Yarn and jacket of a 3 mm optical cord have to be clamped to a plug's knurled brass post, so that 50 N of pull bypasses the fibre. Taking the post's front shoulder as datum, the post is 3.6 mm in diameter and ends at 5.8 mm; a loose inner tube may reach 7.0 mm, and the jacket starts at 7.2 mm. The piece waits on the jacket during assembly and is then pushed forward over the yarn; a rubber boot is later pressed over it and must hook on its front edge, so the first 1 mm of the post stays free and the outside stays under 5 mm. It also sees 15 N sideways at its rear end, and 400,000 are made a year.

Two diameters have to be gripped: the 3.6 mm post and a jacket that I want squeezed from 3.0 to 2.7 mm. A straight tube would have to shrink by at least a quarter at one end, so I step the sleeve. It is 3003-H14 aluminium, cold formed from wire, with the web between its two hollows pierced. It starts wide enough to slide over the jacket and is closed by the crimp; the sizes here are those after crimping.

The cup is 5 mm long, 4.4 mm outside and 3.6 mm inside. It covers the last 4.6 mm of the post. A 1 mm cone leads to the neck, 3.4 mm outside and 2.7 mm inside, which holds 3.5 mm of jacket. At 15 N sideways the neck's root sees about 15 x 3.5 / 2.3 = 23 MPa. The cup's square front edge is left for the boot to hook on.

The part in FreeCAD (millimetres):

```python
"""SC crimp sleeve. Its cup is crimped over the yarn on the post, its neck on the jacket.

X runs toward the cord from the cup's front edge, which lies 1.2 mm behind the post's front shoulder.
"""

import FreeCAD as App
import Part
from FreeCAD import Vector

CORD_D = 3
CRIMP_BORE = CORD_D - 0.3
POST_D = 3.6
SLEEVE_STEP = 5
SLEEVE_CONE = 1
SLEEVE_L = 9.5
SLEEVE = {"cup": 4.4, "cup_bore": POST_D, "neck": 3.4, "neck_bore": CRIMP_BORE}  # as crimped


def revolved(*corners):
    """A round feature from the (x, diameter) corners of its half section."""
    points = [Vector(x, d / 2, 0) for x, d in corners]
    section = Part.Face(Part.makePolygon(points + points[:1]))
    return section.revolve(Vector(0, 0, 0), Vector(1, 0, 0), 360)


def stepped_sleeve(cup, cup_bore, neck, neck_bore):
    cone_end = SLEEVE_STEP + SLEEVE_CONE
    return revolved((0, cup_bore), (0, cup), (SLEEVE_STEP, cup), (cone_end, neck), (SLEEVE_L, neck),
                    (SLEEVE_L, neck_bore), (cone_end, neck_bore), (SLEEVE_STEP, cup_bore))


result = stepped_sleeve(**SLEEVE)
Part.show(result)
```
